Where a drone's 35 mm arm tube leaves its body, the cut edge of a 1.5 mm plastic shell must not rub on the tube or show a raw gap. The edge lies in a plane square to the tube. Inside it, the shell's crown is about 20.5 mm above the tube's axis and its floor 22.5 mm below. The opening isn't round: its upper shoulders come to about 19.6 mm from the axis, and its lower shoulders lie up to about 23.7 mm from it. The part sits on the tube, stays put under vibration, and comes on over the tube's free end. It lives outdoors in sun and rain. Four go on each aircraft, 400 a year in all.

The part must grip a smooth tube, survive weather and be soft against thin plastic. EPDM rubber does all three. At 400 a year a simple two-part press mould is worthwhile.

The bore is 34 mm on a 35 mm tube. That 3 percent stretch holds the collar without glue, and a hand can still work it along the tube. A spigot reaches 6 mm into the shell. It grows from 37 to 37.6 mm in diameter, which gives the mould its draft. On the tube the stretch swells it to about 38.5 mm, or 19.3 mm from the axis, and it clears the upper shoulders by about 0.3 mm. The shoulders set this size, not the crown: a spigot of 39.6 mm would swell to 20.2 mm from the axis, just under the 20.5 mm crown, but press about 0.6 mm into the shoulders at the edge.

Outside, a flange of 48 mm covers the gap all round. Stretched to about 48.7 mm, it overlaps the edge by 1.9 mm at the middle of the floor and by over 0.5 mm at the lower shoulders. A flange of 46 mm would fall about 0.3 mm short at those shoulders and leave a sliver open there. The flange starts 0.3 mm beyond the edge's plane, so it doesn't push on the shell. The mould parts at the flange's rim, where a trace of flash does no harm, and the outer face narrows to 44 mm.

The model, in FreeCAD:

```python
"""Root collar."""

import FreeCAD as App
import Part
from FreeCAD import Vector

COLLAR_OUT, COLLAR_BORE = [(37, -6), (37.6, 0.3), (48, 0.3), (48, 3), (44, 4)], [(34, -6), (34, 4)]


def half_section(outside, inside):
    """The sketch that a round piece is revolved from."""
    points = [Vector(d / 2, 0, z) for d, z in inside + outside[::-1]]
    return Part.Face(Part.makePolygon(points + points[:1]))


def make_root_collar():
    section = half_section(COLLAR_OUT, COLLAR_BORE)
    return section.revolve(Vector(0, 0, 0), Vector(0, 0, 1), 360)


result = make_root_collar()
Part.show(result)
```
